Between the motor and the wheel of a drawing robot lie two reductions of 3:1, followed by one of 4:1. One design must serve on both intermediate pins, so that it also meshes with its own copy. The pins are 1.5 mm steel, 8.0 mm apart. Heights are from the motor's face. The motor's pinion, 8.0 mm from the first pin, has 10 teeth of module 0.4, shift +0.3, from 2.3 to 5.0 mm. The output gear, 10.0 mm from the second pin, has 40 teeth, shift −0.3, from 7.5 to 9.7 mm. The first place has room from 2.55 to 7.65 mm, the second from 4.95 to 10.1 mm. The second gear passes on 6.4 mN m. Make 200,000 a year.

A 30-tooth gear and a 10-tooth pinion in one moulding give 3:1 and suit both pins, so a single mould makes all of them. The shifts of −0.3 and +0.3 match the neighbours and reduce the undercut of the small pinion.

The large gear is 1.8 mm wide and the pinion 3 mm. Together they fill 4.8 mm of the 5.1 mm room and leave some end play. The longer pinion covers its mate's full width at both heights. The large gear's tip radius of 6.24 mm clears the next pin by 1 mm.

The worst tooth load is on the second pinion: 6.4 mN m / 2 mm = 3.2 N. Over 2.2 mm of width that bends the tooth root with roughly 12 MPa, which acetal carries. It also runs on the steel pin without a bush; the bore is 1.58 mm. The gate sits on the end face, clear of the teeth.

CAD program (CadQuery, mm):

```python
"""Compound gear. z = 0 is the large gear's free face, 2.7 mm from the motor's face on the first pin and 5.1 mm on the second; +z points away from the motor."""

import math
import cadquery as cq

MODULE = 0.4
PINION = 10
IDLER = 30
SHIFT = 0.3
BACKLASH = 0.08
GEAR_T = 1.8
PINION_T = 3
GEAR_PIN_D = 1.5


def gear_outline(teeth, shift, z):
    """Involute teeth at 20 degrees, one of them on +x."""
    pitch_r, angle = MODULE * teeth / 2, math.radians(20)
    base, tip, root = pitch_r * math.cos(angle), pitch_r + MODULE * (1 + shift) - 0.04, pitch_r - MODULE * (1.25 - shift)
    involute = lambda a: math.tan(a) - a
    half = lambda r: (MODULE * (math.pi / 2 + 2 * shift * math.tan(angle)) - BACKLASH / 2) / (2 * pitch_r) + involute(angle) - involute(math.acos(min(base / r, 1)))
    point = lambda r, a: (r * math.cos(a), r * math.sin(a))
    flank = (base + tip) / 2
    outline = cq.Workplane("XY", origin=(0, 0, z)).moveTo(*point(root, -half(base)))
    for k in range(teeth):
        middle = 2 * math.pi * k / teeth
        if k > 0:
            outline = outline.lineTo(*point(root, middle - half(base)))
        outline = (
            outline.lineTo(*point(base, middle - half(base)))
            .threePointArc(point(flank, middle - half(flank)), point(tip, middle - half(tip)))
            .lineTo(*point(tip, middle + half(tip)))
            .threePointArc(point(flank, middle + half(flank)), point(base, middle + half(base)))
            .lineTo(*point(root, middle + half(base)))
        )
    return outline.close()


result = (
    gear_outline(IDLER, -SHIFT, 0)
    .extrude(GEAR_T)
    .union(gear_outline(PINION, SHIFT, GEAR_T).extrude(PINION_T))
    .faces(">Z")
    .workplane(origin=(0, 0, 0))
    .hole(GEAR_PIN_D + 2 * 0.04)
)
```
